In a tracked trailer mover each drive drum turns round a fixed sleeve that holds its gear motor. Measure from the outboard face of the track's inner plate, on the drum's axis.
- Plate: 4 mm thick, with four 9.4 mm square holes at ±31 along and ±15 up. At the rear drums they are 6 mm longer, for belt tension. Flat keepers hold the sleeve from behind with M4 screws at the same places.
- The sleeve must be free to rock slightly, since a bearing beyond the motor sets the drum's line.
- Gear motor: 56 mm diameter, 130 mm long, front face at 133 with a 1 mm chamfer round its edge; 32 mm pilot, four M5 threads on a 22 mm radius. Torque 60 N m at most.
- Drum bearing 65 × 85 × 10 mm, from 7 to 17, held both ways; about 1.5 kN radial. Snap ring groove: 63.8 mm diameter, 1.6 mm wide.
- Turning parts: a disc with an 81 mm bore from 4 to 7, the drum's 80 mm bore beyond the bearing, a 30 mm hub from 138.
- 4,000 a year.

A long thin tube with an end wall and four pegs suits die casting at 4,000 a year. I use A380 and machine only what needs accuracy: the bearing seat, its shoulder and groove, the pilot bore and the holes.

The bore tapers from 59.2 mm at the mouth to 56.6 mm at the end wall. That is the casting's draft, and it still clears the 56 mm gearbox, whose chamfer passes the 1 mm bevel in the bore's corner. The outside tapers too, which keeps the wall near 2.8 mm. A 4 mm end wall takes the motor's face screws.

Four 9 mm pegs stand in the plate's holes and take the torque. They bear up and down, so at 60 N m and a 31 mm lever each carries about 480 N. The drum bearing's 1.5 kN comes on top: straight up or down it adds 375 N a peg, so the worst-loaded carry about 860 N. That is some 13 MPa in shear, which is little for A380. They are 4.6 mm long in a 4 mm plate, so the keepers tighten on the pegs and not on the plate. The 0.6 mm left over, with 0.4 mm of play in the holes, lets the sleeve rock into line.

A 70 mm collar backs the bearing at 7 mm, and the snap ring holds its other side.

The part in FreeCAD (millimetres):

```python
"""Motor sleeve."""

import math
import FreeCAD as App
import Part
from FreeCAD import Vector

BIG_BEARING = (65, 85, 10)  # ISO 15 size 6813
SLEEVE_SEAT = BIG_BEARING[0] + 0.01
SNAP_GROOVE = 63.8
SNAP_SLOT = 1.6
SNAP_LAND = 2.9
PILOT_D = 32
FACE_SCREW_R = 22
SLEEVE_L, SLEEVE_END = 137, 4
SLEEVE_BORE = (59.2, 56.6)  # at the mouth and at the end wall
SLEEVE_BODY = (64.4, 62.2)
COLLAR_D, COLLAR_L = 70, 7
PEG = 9
PEG_AT = (31, 15)
PEG_L = 4.6
PEG_EAR = 6
SLEEVE_TAP_L, SLEEVE_SPARE = 8.1, 1.6
DRAFT = 1.5
CLEAR = {3: 3.4, 4: 4.5, 5: 5.5, 6: 6.6, 8: 9}  # ISO 273 clearance holes
PITCH = {3: 0.5, 4: 0.7, 5: 0.8, 6: 1, 8: 1.25}
SPARE = 3  # pitches of drilled hole under a thread


def polar(radius, angle):
    return radius * math.cos(math.radians(angle)), radius * math.sin(math.radians(angle))


def corners(x, y):
    return [(a * x, b * y) for a in (1, -1) for b in (1, -1)]


def slope(angle):
    return math.tan(math.radians(angle))


FACE_HOLES = corners(*polar(FACE_SCREW_R, 45))
PEGS = corners(*PEG_AT)


def section(*points):
    """Half the section of a round piece, as (radius, height), for a revolve about Z."""
    outline = [Vector(r, 0, z) for r, z in points]
    return Part.Face(Part.makePolygon(outline + outline[:1]))


def turned(*points):
    """The round piece with this half section."""
    return section(*points).revolve(Vector(0, 0, 0), Vector(0, 0, 1), 360)


def rounded_square(x, y, z, side, radius):
    """Wire of a square with round corners, centred on (x, y) at height z."""
    c = side / 2 - radius
    arcs = [Part.makeCircle(radius, Vector(x + a * c, y + b * c, z), Vector(0, 0, 1), 90 * i, 90 * i + 90)
            for i, (a, b) in enumerate([(1, 1), (-1, 1), (-1, -1), (1, -1)])]
    edges = []
    for i, arc in enumerate(arcs):
        following = arcs[(i + 1) % 4]
        edges += [arc, Part.makeLine(arc.Vertexes[-1].Point, following.Vertexes[0].Point)]
    return Part.Wire(edges)


def drafted_peg(x, y, height):
    """A peg from z = 0 to height, which may be negative, narrowing by the draft."""
    inset = abs(height) * slope(DRAFT)
    return Part.makeLoft([rounded_square(x, y, 0, PEG, 2),
                          rounded_square(x, y, height, PEG - 2 * inset, 2 - inset)], True, True)


def tapped(places, d, thread, way=(0, 0, -1), spare=SPARE):
    """Blind tapped holes: the thread, then the tap drill with its point."""
    core, deep = (d - PITCH[d]) / 2, thread + spare * PITCH[d]
    hole = turned((0, 0), (d / 2, 0), (d / 2, thread), (core, thread), (core, deep), (0, deep + 0.6 * core))
    turn = App.Rotation(Vector(0, 0, 1), Vector(*way))
    return [hole.transformed(App.Placement(Vector(*place), turn).toMatrix()) for place in places]


SNAP_AT = COLLAR_L + BIG_BEARING[2]
SLEEVE_SEAT_TOP = SNAP_AT + SNAP_SLOT + SNAP_LAND


def sleeve_casting(stock=0.0):
    """The sleeve without its groove and its screw holes; stock is left on the bearing seat and in the pilot bore."""
    seat, inside, pilot = SLEEVE_SEAT / 2, SLEEVE_L - SLEEVE_END, PILOT_D / 2 - stock
    lead = [(seat + stock, SLEEVE_SEAT_TOP + 1)] if stock else [(seat, SLEEVE_SEAT_TOP + 0.5)]
    body = turned((0, 0), (COLLAR_D / 2, 0), (COLLAR_D / 2 - COLLAR_L * slope(DRAFT), COLLAR_L + stock), (seat + 1.7 * stock, COLLAR_L + stock), *lead,
                  (SLEEVE_BODY[0] / 2, SLEEVE_SEAT_TOP + 1.5), (SLEEVE_BODY[1] / 2, SLEEVE_L - 2), (SLEEVE_BODY[1] / 2 - 2, SLEEVE_L), (0, SLEEVE_L))
    pegs = [drafted_peg(x, y, height) for x, y in PEGS for height in (PEG_EAR, -PEG_L)]
    bore = turned((0, -PEG_L), (SLEEVE_BORE[0] / 2 + PEG_L * slope(DRAFT), -PEG_L), (SLEEVE_BORE[0] / 2, 0), (SLEEVE_BORE[1] / 2, inside - 1),
                  (SLEEVE_BORE[1] / 2 - 1, inside), (pilot, inside), (pilot - stock / 2, SLEEVE_L), (0, SLEEVE_L))
    return body.multiFuse(pegs).removeSplitter().cut(bore)


sleeve = sleeve_casting()
groove = turned((SNAP_GROOVE / 2, SNAP_AT), (SNAP_GROOVE / 2 + 2, SNAP_AT),
                (SNAP_GROOVE / 2 + 2, SNAP_AT + SNAP_SLOT), (SNAP_GROOVE / 2, SNAP_AT + SNAP_SLOT))
sleeve = sleeve.cut(groove)
for x, y in FACE_HOLES:
    sleeve = sleeve.cut(Part.makeCylinder(CLEAR[5] / 2, SLEEVE_END, Vector(x, y, SLEEVE_L - SLEEVE_END)))
for hole in tapped([(x, y, -PEG_L) for x, y in PEGS], 4, SLEEVE_TAP_L, (0, 0, 1), SLEEVE_SPARE):
    sleeve = sleeve.cut(hole)

result = sleeve.removeSplitter()
Part.show(result)
```
